Design one half of the insulating shell of a 1,000 V terminal block, 24 mm thick and split at mid-thickness. The other half must stay fixed to it. Positions are depth from the front / height from the middle, in mm.

- Copper bar, 60 × 14 × 7: depth 32.5 to 39.5.
- Two steel clamps at heights ±19.5, 20.5 wide and 17 high, slide between depths 10 and 58. An apron on each, 9.5 wide, reaches 67.2 at heights ±27 to 30.
- Their screw heads, 12 diameter, start at depth 3.5 and must stay captive; a 6 mm key turns them.
- 14 mm cables enter both ends at depth 46.8.
- Rail lips, 35 across, 1 to 1.5 thick: front face at 76.2.
- Sprung rail slider, 15 × 2.8: depth 70 to 72.8, heights -2.5 to -24.5, then 11 wide to -37.4, moves down 3. Also 11 wide are its arm, forward to depth 65.2 at heights -2.5 to -4.7, its tooth, back to 81.2 at heights -15.2 to -24.5, and its tail, back to 76 at heights -27.7 to -37.4. Its spring, 4.5 diameter and 13 long, stands under the arm at depth 67.4.
- A cover snaps into a front well, heights ±9.2.

Tightening puts 10 Nm into the rail. Creepage: 14 mm. Yearly: 100,000.

The shell must insulate, guide the clamps and pass their torque to the rail. I mould it in PA6 V0 across the thickness, so the hollows for the metal parts open at the seam. Only the two tool holes need a slide.

The clamp chambers leave 1.45 mm of side wall, before a 0.25 mm sunk panel. Thick places are cored from the seam and from outside.

The seam passes live metal. Walls mostly 1 mm thick and 6.3 mm high therefore lap into the other half along the outer sides and backs of the chambers, beside the heads and round the apron slots. Half-round tongues of 6 mm radius carry the front wall across the seam and keep the screw heads in; their 7.3 mm holes pass the key.

Five 3.2 mm studs go through the other half and are hot staked, so no fasteners are needed.

At the foot, a hook and a rigid lower shoulder form a 35.3 mm recess. With both halves, 10 Nm acts across 24 mm, about 420 N at the corners. On a lone block that is close to what the hook bears, so it must be tested.

The part in build123d (millimetres):

```python
"""Left housing. As staked, or as moulded, with tapered stud tips of the same volume.
Drawn lying down: X is the depth from the front, Y the height from the middle, Z out from the seam.
The last line mirrors Z, so the finished side face lies at Z = -12 and the studs point to +Z."""

from math import radians, tan
from build123d import *

HEIGHT, DEPTH, THICK = 76.8, 81.2, 24
END, SIDE = HEIGHT / 2, THICK / 2
DRAFT, WALL, CORNER = 0.5, 1.5, 0.3
CORE_CORNER, ROOT_R, SEAT_PLAY, PLAY, FREE_PLAY = 0.6, 0.4, 0.15, 0.2, 0.3
SCREW_AT, TOOL_HOLE, TONGUE_R, FRONT_WALL = 19.5, 7.3, 6, 2.1
STEP, STEP_END, TAB = 5, 12.4, 1.9
SHOULDER_AT, SHOULDER_ANGLE = 28.6, 36
LABEL_AT, LABEL_W, LABEL_DEEP = 8.5, 11.5, 2.7
SPINE_AT, SPINE_T, FIN_T, FIN_W, FIN_R, FIN_PITCH = SIDE / 2, 1, 0.7, 4.6, 1.7, 3
GROOVE_FROM, GROOVE_TO, GROOVE_DEEP, BRIDGE_FROM, BRIDGE_TO = 18.9, 23.5, 1.2, 2.8, 9.4
MOUTH_FRONT, MOUTH_BACK, MOUTH_R, MOUTH_SIDE = 29.5, 54.4, 5.3, 10.7
PANEL_DEEP = 0.25
RECESS_DEEP, POCKET_DEEP, CELL_DEEP = 6.5, 4.3, 3
HOLE_AT = 33.4
HOLES = [(61.6, HOLE_AT, 6), (61.6, -HOLE_AT, 6), (20.8, HOLE_AT, 5.5), (20.8, -HOLE_AT, 5.5), (59, 0, 5)]
BOSS_WALL = 1.1
STUD_D, STUD_HOLE, STUD_CORE, STUD_TIP = 3.2, 3.4, 4.2, 2.2  # on the left half
STUD_SEAT, RIVET_D, RIVET_H = 7.7, 4.5, 1.2  # hot staked inside the right half's holes
LAP_T, LAP_H, KEY_AT = 1, 6.3, 1.1  # walls of the left half that lap the seam, for creepage
RAIL_FLOOR, RAIL_EDGE, RAIL_SLOT, HOOK_TIP = 76.2, 17.65, 1.6, 16.1
LIP_BACK = RAIL_FLOOR + RAIL_SLOT
BACK, INNER_ROW, OUTER_ROW = 70, (65.4, 68.3), (69.2, 74.6)
CATCH_W, WING_W, CATCH_T, CATCH_TOP, CATCH_END, CATCH_TRAVEL = 11, 15, 2.8, -2.5, -37.4, 3
CATCH_WALL = 2.2
SPRING_AT = 67.4
SPRING_D = 4.5
SPRING_L = 13
CATCH_BACK, SPRING_TOP = BACK + CATCH_T, CATCH_TOP - CATCH_WALL
BAR_L = 60
BAR_W = 14
BAR_T = 7
BAR_FRONT = 32.5
BAR_BACK = BAR_FRONT + BAR_T
STRIP = 3
YOKE_W = 17
YOKE_IN = 14.5
OPENING = 15.5
LIP_GAP = 0.5
APRON_AT = 10.5
APRON_L = 9.2
APRON_W = 9.5
INNER_LIP = OPENING + BAR_T + 0.5
OUTER_LIP = INNER_LIP + STRIP + LIP_GAP
YOKE_TOP = OUTER_LIP + STRIP
YOKE_FLOOR = BAR_BACK + OPENING
HEAD_D = 12
HEAD_H = 5
HEAD_PLAY = 1.4
HEAD_AT = FRONT_WALL + HEAD_PLAY
ROOM, CABLE_AXIS, BORE = YOKE_IN / 2 + STRIP + FREE_PLAY, BAR_BACK + YOKE_IN / 2, HEAD_D / 2 + PLAY
ROOM_FRONT, ROOM_BACK, ROOM_END = BAR_BACK - YOKE_TOP - FREE_PLAY, YOKE_FLOOR + STRIP + 0.1, SCREW_AT + YOKE_W / 2 + FREE_PLAY
THROAT_R, THROAT_TOP, THROAT_LEAD, THROAT_WALL, NOSE = 7.4, 32.8, 1.6, 1.1, 31.3
CABLE_STOP, STOP_WALL = 6, 2.8  # the walls that stop the cables also back the bar
SLEEVE = THROAT_R + THROAT_WALL
LEG_T = 1.4
WELL, COVER_END, COVER_SEAT = 9.2, 20.3, SIDE - LEG_T
BARB_AT = 14
BARB_H = 0.8
BARB_W = 12
GUIDE_L = 17.5
KNOCK_OUT = 0.7  # the long pocket's floor, broken out to pass a link to the next block


def rect(x0, x1, y0, y1):
    return [(x0, y0), (x1, y0), (x1, y1), (x0, y1)]


def flip(points):
    return [(x, -y, *radius) for x, y, *radius in reversed(points)]


def both_ends(*outlines):
    return [*outlines, *map(flip, outlines)]


SHOULDER = Pos(0, SHOULDER_AT) * Rot(Z=SHOULDER_ANGLE) * Pos(LABEL_AT, -LABEL_DEEP)
END_PROFILE = [(STEP, STEP_END), (0, STEP_END), (0, SHOULDER_AT), ((END - SHOULDER_AT) / tan(radians(SHOULDER_ANGLE)), END),
               (GROOVE_FROM, END), (GROOVE_FROM, END - GROOVE_DEEP), (GROOVE_TO, END - GROOVE_DEEP), (GROOVE_TO, END),
               (63.3, END, 2), (66.3, 36.4, 0.6)]
CORNER_PROFILE = [(65.4, 35.2), (67, 33.7), (68, 34.4), (BACK, 31.6, 3)]
FOOT_PROFILE = [(BACK, 22.8, 2.5), (79.7, 20.6, 0.8), (81.6, 18.4, 1.6), (80.3, 16.6, 1.5), (78.6, HOOK_TIP), (LIP_BACK, HOOK_TIP),
                (LIP_BACK, RAIL_EDGE), (RAIL_FLOOR, RAIL_EDGE), (RAIL_FLOOR, HOOK_TIP), (BACK, HOOK_TIP, 1.5),
                (BACK, 5.3), (75.7, 5.3, 1.2), (75.7, -7.2), (77.7, -7.2), (77.7, -10.4, 1.5), (RAIL_FLOOR, -11.4),
                (RAIL_FLOOR, -RAIL_EDGE), (78.6, -RAIL_EDGE, 1), (80.2, -20.2, 1.5), (BACK, -25.7)]
PANEL = [(29.8, 10.2), (6, 10.2), (6, 12), (8.4, 12), (8.4, 30.1), (14.6, 34.6), (14.6, 37.5), (57.4, 37.5), (57.4, 28.6, 4.5), (64.6, 28.6)]
RECESSES = both_ends([(37, 29.3, 1), (52, 29.3), (52, 32.7), (37, 32.7, 1)], [(40, 5), (49.8, 5), (51.4, 9.2), (40, 9.2)])
SCREW_POCKETS = both_ends(rect(1.1, 8.7, 13.4, 25.8))
LONG_POCKET = rect(21.5, 29, -9.4, 9.4)
CORNER_CELL = [(63.7, 29), (INNER_ROW[0], 29), (INNER_ROW[0], 25.7), (68.9, 25.7), (68.9, 30.5), (66.4, 32.8), (63.7, 32.8)]
FOOT_CELLS = [*both_ends(CORNER_CELL), [(INNER_ROW[0], 15.6), (68.8, 15.6), (73.3, 19.7), (70.2, 22.1), (68.9, 24.7), (INNER_ROW[0], 24.7)],
              *[rect(*INNER_ROW, *span) for span in ((7.3, 14.7), (0.4, 6.5), (-10.2, -0.5), (-24.8, -11.1))],
              *[rect(*OUTER_ROW, *span) for span in ((-3.5, 4.2), (-10.2, -4.5), (-16.6, -11.1))],
              [(OUTER_ROW[0], -24.8), (OUTER_ROW[1], -21.9), (OUTER_ROW[1], -17.6), (OUTER_ROW[0], -17.6)]]
HOOK_CELLS = [[(75.2, 18.9), (77.4, 18.9), (77.4, 20.1), (72.6, 21.3)], [(71.8, 17.1), (75.3, 17.1), (73.9, 19)]]
CORES = both_ends(rect(6.3, 8.5, 10.4, 12.2), [(11.5, 30.7), (16.7, 30.7), (16.7, 37), (14.2, 37), (14.9, 34.4), (11.5, 32)],
                  [(24.9, 30.7), (31, 30.7), (31, 31.9), (36.1, 31.9), (29.2, 37), (24.9, 37)],
                  [(55.6, 31.4), (57.7, 31.4), (57.7, 37.4), (55.6, 33.6)], rect(55.5, 63.5, 3.7, 9.3), rect(60.5, 63.5, 10.6, 24),
                  rect(59.2, 63, 27, 29.3))
FOOT_CORES = [[(INNER_ROW[0], 17.6), (71, 17.6), (71, 19.7), (INNER_ROW[0], 22.4)], rect(*INNER_ROW, 7.3, 14), rect(*INNER_ROW, -1, 6),
              rect(69.6, OUTER_ROW[1], -1, 4), rect(*INNER_ROW, -24.3, -19)]
CHAMBER = rect(ROOM_FRONT, ROOM_BACK, 2 * SCREW_AT - ROOM_END, ROOM_END)
SLOT_IN, SLOT_OUT, SLOT_END = SCREW_AT + APRON_AT - STRIP - FREE_PLAY, SCREW_AT + APRON_AT + FREE_PLAY, ROOM_BACK + APRON_L + PLAY
APRON_SLOT = [(BAR_BACK - 0.5, SLOT_IN), (ROOM_BACK - 3, SLOT_IN), (ROOM_BACK - 1, SLOT_IN - 2.6), (ROOM_BACK + 1.6, SLOT_IN),
              (SLOT_END, SLOT_IN), (SLOT_END, SLOT_OUT), (BAR_BACK - 0.5, SLOT_OUT)]
FRONT_LAP = [(KEY_AT, 14), (ROOM_FRONT + 1, 14), (ROOM_FRONT + 1, SLOT_IN), (BAR_FRONT - WALL, SLOT_IN), (BAR_FRONT - WALL, ROOM_END + LAP_T),
             (ROOM_FRONT - LAP_T, ROOM_END + LAP_T), (ROOM_FRONT - LAP_T, SCREW_AT + BORE + LAP_T), (KEY_AT, SCREW_AT + BORE + LAP_T)]
BACK_LAP = [(ROOM_BACK - 1, 11.5), (ROOM_BACK + LAP_T, 11.5), (ROOM_BACK + LAP_T, SLOT_IN - LAP_T, 2),
            (SLOT_END + LAP_T, SLOT_IN - LAP_T), (SLOT_END + LAP_T, SLOT_OUT + LAP_T, 1), (64.5, SLOT_OUT + LAP_T),
            (62.2, HOLE_AT), (60.6, HOLE_AT), (60.6, ROOM_END), (ROOM_BACK - 1, SLOT_IN + 1)]
UP = (Align.CENTER, Align.CENTER, Align.MIN)


def plan(*outlines, r=CORNER):
    """Outlines as faces with rounded corners; a third number on a point is its own radius."""
    with BuildSketch() as sketch:
        for points in outlines:
            Polygon(*[point[:2] for point in points], align=None)
            for x, y, *radius in points if r else []:
                fillet(sketch.vertices().sort_by_distance((x, y, 0))[0], radius[0] if radius else r)
    return sketch.sketch


def drafted(sketch, z0, z1, r=0):
    """A sketch raised from z0 to z1, narrowing by the draft; r rounds its far end."""
    prisms = []
    for face in sketch.faces():
        with BuildPart() as prism:
            extrude(Pos(Z=z0) * face, z1 - z0, dir=(0, 0, 1))
            draft(prism.faces() - prism.faces().filter_by(Plane.XY), Plane((0, 0, z0), z_dir=(0, 0, z1 - z0)), DRAFT)
            if r:
                fillet(prism.edges().group_by(Axis.Z)[-1 if z1 > z0 else 0], r)
        prisms += prism.solids()
    return Part(prisms)


def cable_way(profile):
    """A round-backed channel along the cable; profile gives (half width, height)."""
    with BuildPart() as way:
        with BuildSketch(Plane((CABLE_AXIS, 0, 0), x_dir=(0, 0, 1), z_dir=(-1, 0, 0))) as section:
            Polygon((0, profile[0][1]), *profile, (0, profile[-1][1]), align=None)
        revolve(axis=Axis((CABLE_AXIS, 0, 0), (0, 1, 0)), revolution_arc=90)
        extrude(section.sketch, 20)
    return way.part


def label_groove(z0):
    with BuildSketch() as groove:
        with Locations(SHOULDER):
            RectangleRounded(LABEL_W, 2 * LABEL_DEEP, CORNER, align=(Align.CENTER, Align.MIN))
    return drafted(groove.sketch, z0, SPINE_AT)


def label_rib():
    """The finned rib in a label groove."""
    with BuildPart() as rib:
        with Locations(SHOULDER * Pos(Z=SPINE_AT)):
            Box(LABEL_W + 1, LABEL_DEEP - 0.1, SPINE_T, align=(Align.CENTER, Align.MIN, Align.CENTER))
        with BuildSketch(*[Plane(SHOULDER * Pos(n * FIN_PITCH, 0, SPINE_AT) * Rot(Y=90)) for n in (-1, 0, 1)]):
            RectangleRounded(FIN_W, 2 * LABEL_DEEP - 0.3, FIN_R)
        extrude(amount=FIN_T / 2, both=True)
        split(bisect_by=Plane(SHOULDER * Pos(Y=-0.5) * Rot(X=-90)))
    return rib.part


def stud_plan(d=None):
    """A circle at each stud, of diameter d or that of its hole in the side face."""
    with BuildSketch() as circles:
        for x, y, hole in HOLES:
            with Locations((x, y)):
                Circle((d or hole) / 2)
    return circles.sketch


def catch_guide():
    """Channels for the catch's plate, tooth and arm, and the spring's pocket; the arm stops at both ends of its channel."""
    front, seat, top = SPRING_AT - SPRING_D / 2 - PLAY, SPRING_TOP - SPRING_L, CATCH_TOP + 0.05
    with BuildPart() as guide:
        for outline, deep in [(rect(BACK - PLAY, CATCH_BACK + 0.1, CATCH_END, top), WING_W / 2 + PLAY),
                              (rect(CATCH_BACK - 1, DEPTH + 1, CATCH_END + 1, PLAY - RAIL_EDGE), CATCH_W / 2 + PLAY),
                              (rect(front - PLAY, BACK + 1, SPRING_TOP - CATCH_TRAVEL - 0.05, top), CATCH_W / 2 + PLAY),
                              (rect(front, BACK + 1, seat, SPRING_TOP), SPRING_D / 2 + PLAY),
                              (rect(SPRING_AT - 1, SPRING_AT + 1, seat + 1, SPRING_TOP), WING_W / 2 + PLAY)]:
            add(drafted(plan(outline, r=0), 0, deep))
    return guide.part


def rooms(right):
    """The hollows of one half that open to the seam."""
    seat = rect(BAR_FRONT - SEAT_PLAY, BAR_BACK + SEAT_PLAY, -BAR_L / 2 - 2 * PLAY, BAR_L / 2 + 2 * PLAY)
    link_room = [rect(LONG_POCKET[1][0] + WALL, BAR_BACK - 0.8, -WELL, WELL), rect(BAR_FRONT, 55, STOP_WALL - CABLE_STOP, CABLE_STOP - STOP_WALL)]
    snap_pocket = rect(BARB_AT - 0.05, GUIDE_L + FREE_PLAY, -BARB_W / 2 - FREE_PLAY, BARB_W / 2 + FREE_PLAY)
    rebates = offset(plan(FRONT_LAP, BACK_LAP), SEAT_PLAY)  # for the lap walls
    with BuildSketch() as mouth:
        with BuildLine():
            back = RadiusArc((MOUTH_BACK, HOLE_AT), (MOUTH_BACK + 4.2, END + PLAY), MOUTH_R)
            Polyline(back @ 1, back @ 1 + (0, 3), (MOUTH_FRONT - 4, END + 3), (BAR_BACK, NOSE), (BAR_BACK - 1, NOSE - 1.3),
                     (BAR_BACK - 1, CABLE_STOP), (MOUTH_BACK, CABLE_STOP), back @ 0)
        make_face()
    with BuildPart() as end:  # funnel and throat, yoke chamber, inner part of the label groove, bore for the screw head
        add(cable_way([(THROAT_R, 0), (THROAT_R, THROAT_TOP), (THROAT_R + THROAT_LEAD, THROAT_TOP + THROAT_LEAD), (18, 35), (18, END + 4)]))
        add(drafted(mouth.sketch, 0, MOUTH_SIDE), mode=Mode.INTERSECT)
        add(drafted(plan(CHAMBER), 0, ROOM))
        add(drafted(plan(APRON_SLOT), 0, APRON_W / 2 + FREE_PLAY))
        if right:
            add(drafted(rebates, 0, LAP_H + PLAY))
        add(label_groove(0))
        with BuildSketch(Plane((0 if right else FRONT_WALL, SCREW_AT, 0), x_dir=(0, 1, 0), z_dir=(1, 0, -tan(radians(DRAFT))))):
            Circle(BORE)
        extrude(amount=HEAD_AT + HEAD_H + 3, dir=(1, 0, 0))
        split(bisect_by=Plane.XY)
    with BuildPart() as inside:  # both ends, the bar's seat, the link well, the catch's guide, and the cores
        add([end.part, end.part.mirror(Plane.XZ)])
        add(drafted(plan(seat, r=0), 0, BAR_W / 2 + SEAT_PLAY))
        add(drafted(plan(rect(STEP, BAR_FRONT, -WELL, WELL), r=0), 0, THROAT_R))
        add(drafted(plan(rect(STEP - 2, COVER_END - CORNER, -WELL, WELL), r=0), 0, SLEEVE))
        add(drafted(plan(*link_room, r=0), 0, ROOM))
        add(drafted(plan(snap_pocket), 0, SLEEVE + BARB_H + 0.1))
        add(catch_guide())
        add(drafted(plan(*CORES, r=CORE_CORNER), 0, ROOM, ROOT_R))
        add(drafted(plan(*FOOT_CORES, r=CORE_CORNER), 0, SIDE - CELL_DEEP - 2, ROOT_R))
        if right:
            add(drafted(stud_plan(STUD_HOLE), 0, STUD_SEAT))
        else:  # the upper cross groove between seam and bridge
            add(drafted(plan(rect(GROOVE_FROM, GROOVE_TO, END - GROOVE_DEEP, END + 2)), 0, BRIDGE_FROM))
    return inside.part


def housing(right):
    """One half, without its tongues, lap walls or studs."""
    outline = END_PROFILE + CORNER_PROFILE + FOOT_PROFILE + flip(END_PROFILE + CORNER_PROFILE)
    with BuildSketch() as cells:
        add(plan(*FOOT_CELLS, r=0))
        with Locations(*[hole[:2] for hole in HOLES[:2]]):
            Circle(HOLES[0][2] / 2 + BOSS_WALL, mode=Mode.SUBTRACT)
        fillet(cells.vertices(), CORNER)
    with BuildPart() as recesses:  # their floors follow the cable way
        add(drafted(plan(*RECESSES), SIDE, SIDE - RECESS_DEEP))
        add(cable_way([(SLEEVE, -END), (SLEEVE, END)]), mode=Mode.SUBTRACT)
    with BuildPart() as half:
        add(drafted(plan(outline), 0, SIDE))
        add(drafted(plan(*both_ends(rect(0.1, STEP + 1, WELL + 0.1, STEP_END + 0.6))), 0, TAB))  # tabs at the cover's ends
        if not right:  # bridge across the upper cross groove
            add(drafted(plan(rect(GROOVE_FROM - 1, GROOVE_TO + 1, END - 2, END), r=0), 0, BRIDGE_TO))
        add(rooms(right), mode=Mode.SUBTRACT)
        groove, rib = label_groove(SIDE), label_rib()
        add([groove, groove.mirror(Plane.XZ)], mode=Mode.SUBTRACT)
        add([rib, rib.mirror(Plane.XZ)])
        add(recesses.part, mode=Mode.SUBTRACT)
        for sketch, floor in [(plan(PANEL + flip(PANEL)), SIDE - PANEL_DEEP),
                              (plan(rect(STEP - 2, COVER_END, -WELL, WELL)), COVER_SEAT),
                              (plan(*SCREW_POCKETS), SIDE - POCKET_DEEP),
                              (plan(LONG_POCKET), THROAT_R + KNOCK_OUT),
                              (stud_plan(), STUD_SEAT),
                              (cells.sketch, SIDE - CELL_DEEP),
                              (plan(*HOOK_CELLS, r=0.5), SIDE - CELL_DEEP)]:
            add(drafted(sketch, SIDE, floor), mode=Mode.SUBTRACT)
    return half.part


staked = True

with BuildSketch() as laps:
    add(plan(FRONT_LAP, BACK_LAP))
    add(plan(CHAMBER, APRON_SLOT, rect(FRONT_WALL, BAR_FRONT, SCREW_AT - BORE, SCREW_AT + BORE), r=0), mode=Mode.SUBTRACT)
with BuildPart() as tongue:  # it keeps the screw captive, and the front lap wall keys it behind the right half's face
    with Locations((0, SCREW_AT, 0)):
        Cylinder(TONGUE_R, 2 * STEP, rotation=(0, 90, 0))
    add(drafted(plan(rect(0, FRONT_WALL, 0, END), r=0), 0, -SIDE), mode=Mode.INTERSECT)
    add(drafted(laps.sketch, 0, -LAP_H))
neck = STUD_D - 2 * STUD_SEAT * tan(radians(DRAFT))
with BuildPart() as half:
    add(housing(right=False))
    add(drafted(stud_plan(STUD_CORE), STUD_SEAT, WALL), mode=Mode.SUBTRACT)
    add([tongue.part, tongue.part.mirror(Plane.XZ)])
    with Locations((0, SCREW_AT, 0), (0, -SCREW_AT, 0)):
        Cylinder(TOOL_HOLE / 2, 2 * HEAD_AT, rotation=(0, 90, 0), mode=Mode.SUBTRACT)
    add(drafted(stud_plan(STUD_D), 0, -STUD_SEAT))
    with Locations(*[Pos(x, y, -STUD_SEAT) * Rot(X=180) for x, y, _ in HOLES]):
        if staked:
            Cylinder(RIVET_D / 2, RIVET_H, align=UP)
        else:
            Cone(neck / 2, STUD_TIP / 2, 3 * RIVET_H * RIVET_D ** 2 / (neck ** 2 + neck * STUD_TIP + STUD_TIP ** 2), align=UP)

result = half.part.mirror(Plane.XY)
```
